At the inner end of each drone arm, a fitting has to connect the carbon tube to the folding hinge. Call the arm's axis x, with zero above the hinge pin, which crosses 16 mm below the axis. The tube is 25 mm outside and 23 mm inside, starts at x = 34 and must never twist in the fitting. A fixed stub, 32 mm in diameter, ends at x = 31 and takes the thrust by contact; below the axis it has a slot 18.6 mm wide through which the fitting reaches the pin. Two flanged bushes, 7 mm outside, carry it there, with springs beneath their flanges that need eye faces 14.2 mm apart. A locking nut with a 30.4 mm bore slides over the fitting, and its inner shoulder pulls inward at x = 57.5. A 16 x 8.2 mm plug passes through. The rotor lifts 30 N at x = 368. We use 6,000 a year, outdoors.

The lift makes 30 x 368 = 11,040 N·mm about the pin. Contact at the stub's top edge, 31 mm above the pin, turns that into 356 N of push there and the same pull at the eye.

A die casting in A380 combines sleeve, tongue and eye at 6,000 a year. The sleeve is 30 mm outside, to run inside the nut, and bored 25.1 mm for the tube over 23.5 mm of length. Both are turned in one chucking so that the arm points true. Glue holds the tube, and cross holes at x = 50 take two 3 mm dowels that fix its angle.

The tongue is 16 mm wide and 6.7 mm deep, and sees about 20 MPa. The cable way is a 20 mm circle cut flat above the tongue, which still leaves room for the plug. Cored holes in eye and tongue keep thick metal from shrinking. Butt face, eye faces and eye bore are machined.

The part in build123d (millimetres):

```python
"""Knuckle."""

import math
from functools import cache
from build123d import *

DRAFT = 1.5  # of mouldings and castings
STOCK, LEAD_IN = 0.4, 0.3  # left on castings for machining; chamfer at fits
PIN_DROP = 16
STUB_END = 31
EYE_R, TONGUE_W, TONGUE_TOP, TONGUE_UNDER, TONGUE_BLEND = 7.2, 16, -5.6, -12.3, 1
TONGUE_CORE = (8.5, -12, 1.6)  # x, z, radius
SPRING_FITTED = 0.9
BUSH_D = 7
BUSH_FLANGE = 1
CHEEK_Y = 9
EYE_HALF, EYE_FACE_END = CHEEK_Y - BUSH_FLANGE - SPRING_FITTED, 8
SLEEVE_D, SLEEVE_END, KNUCKLE_WAY = 30, 57.5, 20  # the way lets an XT60 plug through
DOWEL_X = 50
DOWEL_D = 3
DOWEL_PRESS = 0.02
TUBE_S = 34
TUBE_SEAT = 25.1
MIN_Z = (Align.CENTER, Align.CENTER, Align.MIN)


def slope(degrees):
    return math.tan(math.radians(degrees))


def inset(points, distances):
    """An anticlockwise polygon with each side moved in: by one distance, or by one for each side."""
    count = len(points)
    distances = distances if isinstance(distances, tuple) else (distances,) * count
    sides = []
    for k, (a, distance) in enumerate(zip(points, distances)):
        b = points[(k + 1) % count]
        length = math.dist(a, b)
        nx, ny = (a[1] - b[1]) / length, (b[0] - a[0]) / length
        sides.append((nx, ny, nx * a[0] + ny * a[1] + distance))
    corners = []
    for (a, b, c), (d, e, f) in zip(sides[-1:] + sides, sides):
        corners.append(((c * e - b * f) / (a * e - b * d), (a * f - c * d) / (a * e - b * d)))
    return corners


def across(x, y, z):
    """A sketch plane at that point whose normal is +y."""
    return Plane((x, y, z), x_dir=(1, 0, 0), z_dir=(0, 1, 0))


@cache
def knuckle_core(reach=1):
    floor = TUBE_S + STOCK
    length = SLEEVE_END + reach - floor
    with BuildPart() as core:
        with Locations(Plane.YZ.offset(floor)):
            Cone(11.5, 11.5 + length * slope(2), length, align=MIN_Z)
        # the cable way ends above the tongue
        with BuildSketch(Plane.YZ.offset(floor)):
            Circle(KNUCKLE_WAY / 2)
            with Locations((0, TONGUE_TOP)):
                Rectangle(KNUCKLE_WAY, KNUCKLE_WAY, align=(Align.CENTER, Align.MAX), mode=Mode.SUBTRACT)
        extrude(amount=STUB_END - 1 - floor, taper=2)
    return core.part


def tongue_section(y):
    """The tongue with its eye, at y from the parting line."""
    draft, low, high = abs(y) * slope(DRAFT), -PIN_DROP - EYE_R, -PIN_DROP + EYE_R
    outline = [(0, low), (4.5, low), (15, TONGUE_UNDER), (STUB_END + 2, TONGUE_UNDER), (STUB_END + 2, TONGUE_TOP), (11, TONGUE_TOP), (4, high), (0, high)]
    p = [(x, y, z) for x, z in inset(outline, (draft,) * 7 + (0,))]
    return Face(Wire([*Wire.make_polygon(p, close=False).edges(), Edge.make_three_point_arc(p[-1], (draft - EYE_R, y, -PIN_DROP), p[0])]))


@cache
def knuckle_casting():
    butt = STUB_END - 2 * STOCK
    with BuildPart() as knuckle:
        with BuildSketch(Plane.YZ.offset(butt)):
            Circle(SLEEVE_D / 2 + STOCK)
        extrude(amount=SLEEVE_END + STOCK - butt)
        # as cast, the butt face falls away to both sides of the parting line
        with BuildSketch():
            back = butt + 20 * slope(DRAFT)
            Polygon((butt, 0), (back, -20), (SLEEVE_END + 1, -20), (SLEEVE_END + 1, 20), (back, 20), align=None)
        extrude(amount=20, both=True, mode=Mode.INTERSECT)
        loft([tongue_section(y) for y in (-TONGUE_W / 2, 0, TONGUE_W / 2)], ruled=True)
        fillet([edge for edge in knuckle.edges().filter_by(Axis.Z) if abs(edge.center().X - butt) < 1 and abs(abs(edge.center().Y) - TONGUE_W / 2) < 0.01], TONGUE_BLEND)
        add(knuckle_core(), mode=Mode.SUBTRACT)
        # the eye and the thick of the tongue are cored from both sides
        for x, z, radius in ((0, -PIN_DROP, BUSH_D / 2 - 0.8), TONGUE_CORE):
            with BuildSketch(across(x, 0, z)):
                Circle(radius)
            extrude(amount=TONGUE_W / 2, both=True, taper=-4, mode=Mode.SUBTRACT)
    return knuckle.part


r, land = SLEEVE_D / 2, TONGUE_W / 2 + TONGUE_BLEND
with BuildPart() as knuckle:
    add(knuckle_casting())
    with BuildSketch():
        Polygon((STUB_END - 2, r), (SLEEVE_END - LEAD_IN, r), (SLEEVE_END, r - LEAD_IN), (SLEEVE_END, 0), (SLEEVE_END + 1, 0), (SLEEVE_END + 1, r + 1), (STUB_END - 2, r + 1), align=None)
    revolve(axis=Axis.X, mode=Mode.SUBTRACT)
    with Locations(Plane.YZ.offset(SLEEVE_END)):
        CounterSinkHole(TUBE_SEAT / 2, TUBE_SEAT / 2 + LEAD_IN, SLEEVE_END - TUBE_S, 90)
    # the butt face, where it meets the stub, and the faces of the eye
    for x, half in ((STUB_END, land), (EYE_FACE_END, EYE_HALF)):
        with BuildSketch(Plane.YZ.offset(x)):
            Rectangle(2 * SLEEVE_D, 2 * SLEEVE_D)
            Rectangle(2 * half, SLEEVE_D, align=(Align.CENTER, Align.MAX), mode=Mode.SUBTRACT)
        extrude(amount=-x - EYE_R, mode=Mode.SUBTRACT)
    for x, z, diameter in ((0, -PIN_DROP, BUSH_D), (DOWEL_X, 0, DOWEL_D - DOWEL_PRESS)):
        with Locations(across(x, 0, z)):
            Cylinder(diameter / 2, 2 * SLEEVE_D, mode=Mode.SUBTRACT)

result = knuckle.part
```
